- An upright on a robot arm's turntable. It carries a home switch, helps hold the circuit board's plate and stops a crank-driven rod at the end of travel.
- Distances are behind the turning axis, heights above the turntable.
- Turntable: M3 screws from below at 29.5 and 36.7 mm; a lug ends at 24 mm.
- Board plate: front face at 54.5 mm, M3 screws 12 and 49 mm up.
- Switch: 2 mm fixings at 39.4 and 48.9 mm, both 57.4 mm up. A screwdriver reaches only the first.
- Rod eye: 6.5 mm radius, must stop with its centre at 35.7 mm, 77 mm up, moving down and forward at 70° to level. Force 68 N.
- A motor plug reaches back to 29 mm, 55 to 61 mm up.
- Leads must cross the post.
- Extra weight here steadies the arm.
- 300 a year, dry rooms.

Mass is useful here and the stop takes knocks, so the post is 5 mm S235, laser-cut and blackened. One flat outline gives the foot, the switch's mount and the stop.

The stop is a horn with a 3 mm round tip. The tip's centre lies 6.5 + 3 = 9.5 mm from the eye's final centre, along its path. The horn is about 7 mm wide across its root, so 68 N at 6.1 mm gives 68 × 6.1 / 41 = 10 MPa, far below the steel's yield.

Above 32 mm the front edge slopes back, which leaves over 3 mm to the motor plug; a straight edge would hit it. Since only one switch fixing can be reached, that one is tapped M2 and the other is a reamed seat for a 2 mm dowel. A 14 × 26 mm slot passes the leads. The M3 threads go 7 mm into the bottom and back edges.

CAD program (build123d, mm):

```python
"""Switch post. Carries the board plate and, on a dowel and a screw, the elbow's home switch; the drive rod's eye stops on its horn.
Its front falls back from the base motor's plug.
x runs forward from the turning axis and y up from the bench; the turntable's top is at y = 30."""

import math
from build123d import *

SHOULDER_Z = 120
CRANK_R = 38
CRANK_RISE = 41  # crank at elbow angle 0, above level toward the back
ELBOW_RANGE = (-54, 61)
LEAD = 0.3  # lead-in chamfers
PRESS = 0.01  # off the seat of the switch's dowel (N7)
THICK = 5
FACE_TAP = 7
TABLE_T = 6
TABLE_Z = 24
TABLE_TOP = TABLE_Z + TABLE_T
LUG_Y = 24
POST_FRONT, POST_BACK = -LUG_Y, -54.5
POST_SCREW_Y = (-29.5, -36.7)
POST_WINDOW, POST_WINDOW_AT = (14, 26), (-40, 62)  # wire way
SWITCH_POST_TOP = 90
SWITCH_POST_X = 5
POST_HORN_R, POST_HORN_W = 3, 9  # the elbow's stop
SWITCH_DOWEL_D = 2
LEVEL_POST_X = -16
ROD_EYE = 6.5
PLATE_SCREWS = ((LEVEL_POST_X + THICK / 2, 88), (LEVEL_POST_X + THICK / 2, 42), (SWITCH_POST_X + THICK / 2, 79), (SWITCH_POST_X + THICK / 2, 42))
SWITCH_L = 19.8
SWITCH_HOLES = 9.5
ELBOW_SWITCH_AT = (-44.1, 87.4)
DOWN = (Align.CENTER, Align.CENTER, Align.MAX)


def polar(r, angle):
    return (r * math.cos(math.radians(angle)), r * math.sin(math.radians(angle)))


def plus(*points):
    return tuple(sum(c) for c in zip(*points))


def pair(middle, pitch):
    return [(middle[0] + s * pitch / 2, middle[1]) for s in (-1, 1)]


def outline(*corners):
    """A face wrapped anticlockwise round circles (x, y, r); r = 0 is a sharp corner, r < 0 a hollow."""
    rim = lambda c, a: Vector(c[0] + c[2] * math.cos(a), c[1] + c[2] * math.sin(a))
    spans = list(zip(corners, corners[1:] + corners[:1]))
    normals = [math.atan2(b[1] - a[1], b[0] - a[0]) - math.acos((a[2] - b[2]) / math.dist(a[:2], b[:2])) for a, b in spans]
    edges = []
    for k, (a, b) in enumerate(spans):
        if a[2]:
            sweep = (normals[k] - normals[k - 1]) % math.tau - math.tau * (a[2] < 0)
            edges.append(Edge.make_three_point_arc(*(rim(a, normals[k - 1] + f * sweep) for f in (0, 0.5, 1))))
        edges.append(Edge.make_line(rim(a, normals[k]), rim(b, normals[k])))
    return Face(Wire(edges))


def seat(d, depth=None):
    """A reamed or bored hole with its lead-in, at the current locations."""
    CounterSinkHole(d / 2, d / 2 + LEAD, depth, counter_sink_angle=90)


def facing(point, way):
    """A place whose z axis looks along way."""
    return Plane(origin=point, z_dir=way).location


CRANK_HOME = 180 - CRANK_RISE + ELBOW_RANGE[1]
POST_HORN = plus((0, SHOULDER_Z), polar(CRANK_R, CRANK_HOME), polar(ROD_EYE + POST_HORN_R, CRANK_HOME + 90))
ELBOW_SWITCH_DOWEL, ELBOW_SWITCH_SCREW = pair(ELBOW_SWITCH_AT, SWITCH_HOLES)


def post_holes(switch_screws, plate_screws):
    """The wire way, and tapped holes for the switch, the turntable and the board plate."""
    extrude(outline(*[(POST_WINDOW_AT[0], POST_WINDOW_AT[1] + s * (POST_WINDOW[1] - POST_WINDOW[0]) / 2, POST_WINDOW[0] / 2) for s in (-1, 1)]), THICK, mode=Mode.SUBTRACT)
    with Locations(*switch_screws):
        Hole(2 / 2)
    with Locations(*[facing((y, TABLE_TOP, THICK / 2), (0, -1, 0)) for y in POST_SCREW_Y], *[facing((POST_BACK, z, THICK / 2), (-1, 0, 0)) for _, z in plate_screws]):
        Cylinder(3 / 2, FACE_TAP, align=DOWN, mode=Mode.SUBTRACT)


front = ELBOW_SWITCH_AT[0] + SWITCH_L / 2
with BuildPart() as post:
    extrude(outline((POST_BACK, TABLE_TOP, 0), (POST_FRONT, TABLE_TOP, 0), (POST_FRONT, POST_WINDOW_AT[1], 0),
                    (front, SWITCH_POST_TOP, 0), (*POST_HORN, POST_HORN_R), (front - POST_HORN_W, SWITCH_POST_TOP, 0), (POST_BACK, SWITCH_POST_TOP, 0)), THICK)
    post_holes([ELBOW_SWITCH_SCREW], PLATE_SCREWS[2:])
    with Locations(facing((*ELBOW_SWITCH_DOWEL, 0), (0, 0, -1))):
        seat(SWITCH_DOWEL_D - PRESS)

result = post.part
```
